- Carries the brush gear of a 12 V motor and insulates it from the can.
- Datum: axis; z = 0 at the brushes' underside; x toward the leads.
- Commutator: 20 mm across; its risers, 24 mm across, end at z -3.5.
- Can: 64.44 mm bore, 69 mm outside. Four rim notches, 6 mm wide, at y ±23.5 on both sides, floors at z 7.4. A bracket closes the rim at z 10.
- A steel ring ends at z -3.
- Two brass brush guides at ±90°: each has four lugs, 4 mm wide and 0.46 mm thick, at radius 15.5 and 26, 4.3 mm either side of its centreline, folded under the card.
- Two chokes, 7 x 12 mm, lie crosswise at radius 22.5, ±42°.
- Rubber presses the card down near x 30.
- Cooling air passes upward; the brushes run hot at 12 A.
- 100,000 a year.

Hot brushes rule out a plastic that softens, so the card is moulded in phenolic.

There are 3 mm between the brushes and the steel ring. A 2 mm plate uses them and leaves 1 mm free. Its 24 mm hole lets the commutator through.

The card hangs from the can's rim. Four posts rise from its edge and end in ears, 2.5 mm thick and 5.8 mm wide, which lie in the rim's notches. The ears stop 0.1 mm below the bracket, so that it doesn't clamp the brittle phenolic. The rubber presses outside the ears, which end at x 27: it holds the near two down, and tips the far two up by that 0.1 mm. There they touch the bracket with less than a tenth of the rubber's force, which does no harm.

Eight slots, 1.2 mm wide, take the guides' lugs. Two shallow round beds, 0.8 mm deep, locate the chokes for bonding. Opposite the leads, where the plate is free, three 8 mm holes pass the cooling air.

The part in OpenSCAD (millimetres):

```openscad
/*
Brush card. A plate that hangs by four ears in the can's rim.
*/

$fn = 96;
eps = 0.01;

DRAFT = 0.6;
BLEND = 0.6;
LEAN = 0.3;
POCKET_R = 44.5;
// CAN_Z and CARD_Z count from the whole product's foot, not from this part's z = 0
CAN_Z = 24;
CAN_H = 73;
CAN_R = 34.5;
CAN_T = 2.28;
CAN_IN = CAN_R - CAN_T;
RIM_Z = CAN_Z + CAN_H;
LOCKS = 4;
EAR_ANGLE = 45;
EAR_W = 9;
EAR_T = 2.5;
EAR_PLAY = 0.1;
EAR_SLOT = 6;
EAR_SLOT_PITCH = 47;
AIR_HOLE_D = 8;
GLUE_GAP = 0.05;
CARD_Z = 87;
CARD_T = 2;
CARD_R = CAN_IN - 0.2;
CARD_HOLE = 24;
CARD_AIR_ANGLES = [145, 180, 215];
BRUSH_W = 8;
BRUSH_PLAY = 0.2;
GUIDE_T = 0.46;
GUIDE_Y = (BRUSH_W + BRUSH_PLAY + GUIDE_T) / 2;
LUGS_X = [15.5, 26];
LUG_W = 4;
LUG_SLOT = 1.2;
LUG_FIT = 0.05;
CHOKE_ANGLE = 42;
CHOKE_X = 22.5;
CHOKE_Z = 2.7;
CHOKE_D = 7;
CHOKE_L = 12;

top = RIM_Z - EAR_PLAY - CARD_Z;
lug_y = GUIDE_Y - GUIDE_T / 2 - LUG_FIT;
flare = top * tan(DRAFT);  // the ears widen by this much on each side, from top down to the plate

// A block with drafted sides; x and y are its sizes at z = 0
module drafted(x, y) {
    extra = 2 * eps * tan(DRAFT);
    low = [x + extra, y + extra];
    high = [x - 2 * flare - extra, y - 2 * flare - extra];
    translate([0, 0, -eps])
        linear_extrude(height = top + 2 * eps, scale = [high[0] / low[0], high[1] / low[1]])
            square(low, center = true);
}

module ears() {
    intersection() {
        union()
            for (side = [1, -1])
                translate([0, side * EAR_SLOT_PITCH / 2, 0])
                    drafted(2 * CAN_R, EAR_SLOT - 2 * EAR_PLAY + 2 * flare);
        union()
            for (i = [0 : LOCKS - 1])
                rotate(EAR_ANGLE + i * 360 / LOCKS)
                    translate([CAN_IN, 0, 0])
                        drafted(EAR_W + 2 * flare, EAR_W + 2 * flare);
    }
}

module profile() {
    lean = atan(LEAN / top);
    steps = 24;
    blend_x = CARD_R - CARD_T - LEAN - BLEND / tan((90 + lean) / 2);
    // The blend between the ears' inner face and the plate
    blend = [
        for (i = [0 : steps])
            let (a = -lean - i * (90 - lean) / steps)
                [blend_x + BLEND * cos(a), BLEND + BLEND * sin(a)]
    ];
    polygon(concat(
        [
            [CARD_HOLE / 2, -CARD_T], [CARD_R - LEAN, -CARD_T], [CARD_R, top - EAR_T],
            [CAN_R, top - EAR_T], [CAN_R, top], [CARD_R - CARD_T, top]
        ],
        blend,
        [[CARD_HOLE / 2, 0]]
    ));
}

// Slots for the guides' lugs, beds for the chokes, and holes for the cooling air
slot_x = lug_y + LUG_SLOT / 2;

module lug_slots() {
    for (x = [-slot_x, slot_x], y = LUGS_X, side = [1, -1])
        translate([x, side * y, 0])
            cube([LUG_SLOT, LUG_W + 0.3, 2 * CARD_T + 2 * eps], center = true);
}

module choke() {
    translate([CHOKE_X, 0, CHOKE_Z])
        rotate([90, 0, 0])
            cylinder(d = CHOKE_D + GLUE_GAP, h = CHOKE_L + 1, center = true);
}

module air_holes() {
    for (angle = CARD_AIR_ANGLES)
        translate([CHOKE_X * cos(angle), CHOKE_X * sin(angle), 0])
            cylinder(d = AIR_HOLE_D, h = 4 * CARD_T, center = true);
}

module card() {
    difference() {
        rotate_extrude($fn = 288) profile();
        difference() {
            cylinder(r = POCKET_R, h = top + eps);
            ears();
        }
        lug_slots();
        for (side = [1, -1])
            rotate(side * CHOKE_ANGLE) choke();
        air_holes();
    }
}

card();
```
